From the condenser of a small refrigerator, liquid R600a at about 50 °C has to reach a filter drier that stands upright with its outlet down. Taking the condenser outlet's mouth as datum, a 6.5 mm bore that opens to the rear, the drier's inlet is a 6.5 mm bore that opens upwards, 275.5 mm right, 27.9 mm back and 95.8 mm up, and both joints overlap by 8 mm and are brazed. On the way the line crosses a sheet partition 39.5 mm to the right, through a notch 12 mm high at the outlet's level that is open to the rear and starts 21.9 mm back; the compressor's electrical box reaches to 3 mm in front of the datum, the rear grille lies 42.9 mm back, and 2,000 lines are needed a year.

The free lane lies between the electrical box and the grille, so the line runs along it 27.9 mm back, level with the drier's axis. After the first bend everything then lies in one upright plane, which makes the line easy to bend and to lay in from behind through the open notch.

Quarter-inch copper, 6.35 × 0.75 mm, fits both 6.5 mm bores directly and brazes well.

The drier's inlet looks up, so the line has to come over it. It runs 229.5 mm to the right, rises beside the drier, crosses 46 mm and drops in. The top run is 22 mm above the inlet; with a 15 mm bend radius, 7 mm of straight tube stays free above the joint for the flame.

All four bends are 90 degrees with the same radius, so one tool does them. In the notch the tube has 2.8 mm of room all round and doesn't rub.

The model, in CadQuery:

```python
"""Liquid line.

Drawn where it lies in the cabinet: x to the right, y to the rear, z up.
The condenser outlet's mouth is at (-39.5, 507.15, 50.2).
"""

import cadquery as cq

PLATE = 1.2
PAN = 1.5
BASE = 15
PASSES = 6
PASS_PITCH = 25
COIL_PLATE_H = 190
CONDENSER = (43, 3, 50, 0.3)
LINE = 6.35
TUBE_WALL = 0.75
LINE_R = 15
SOCKET = 8
TUBE_END = 24
BAY_FLOOR = BASE + PAN
UNIT_Z = BAY_FLOOR + PLATE
CONDENSER_X, CONDENSER_Y, CONDENSER_Z = -52, 420, UNIT_Z + COIL_PLATE_H / 2
END_PASS, ROW_X = (PASSES - 1) * PASS_PITCH / 2, CONDENSER_X + PASS_PITCH / 2
LIQUID_Z = CONDENSER_Z - END_PASS
LINES_Y, RISER_X, DRIER_X, DRIER_Z, DRIER_L = 535, 190, 236, 46, 100


def pack(fins):
    return (fins[0] - 1) * fins[1] + fins[3]


WARM_END = CONDENSER_Y + pack(CONDENSER) / 2 + TUBE_END


def line(radius, *points):
    return cq.Wire.makePolygon([cq.Vector(*p) for p in points]).fillet(radius)


def liquid_path():
    top = DRIER_Z + DRIER_L
    return line(LINE_R, (ROW_X, WARM_END - SOCKET, LIQUID_Z),
                *[(x, LINES_Y, z) for x, z in ((ROW_X, LIQUID_Z), (RISER_X, LIQUID_Z), (RISER_X, top + 22), (DRIER_X, top + 22), (DRIER_X, top - SOCKET))])


path = liquid_path()
d = LINE
wall = TUBE_WALL

result = (
    cq.Workplane("ZX", origin=(ROW_X, WARM_END - SOCKET, LIQUID_Z))
    .circle(d / 2)
    .circle(d / 2 - wall)
    .sweep(path)
)
```
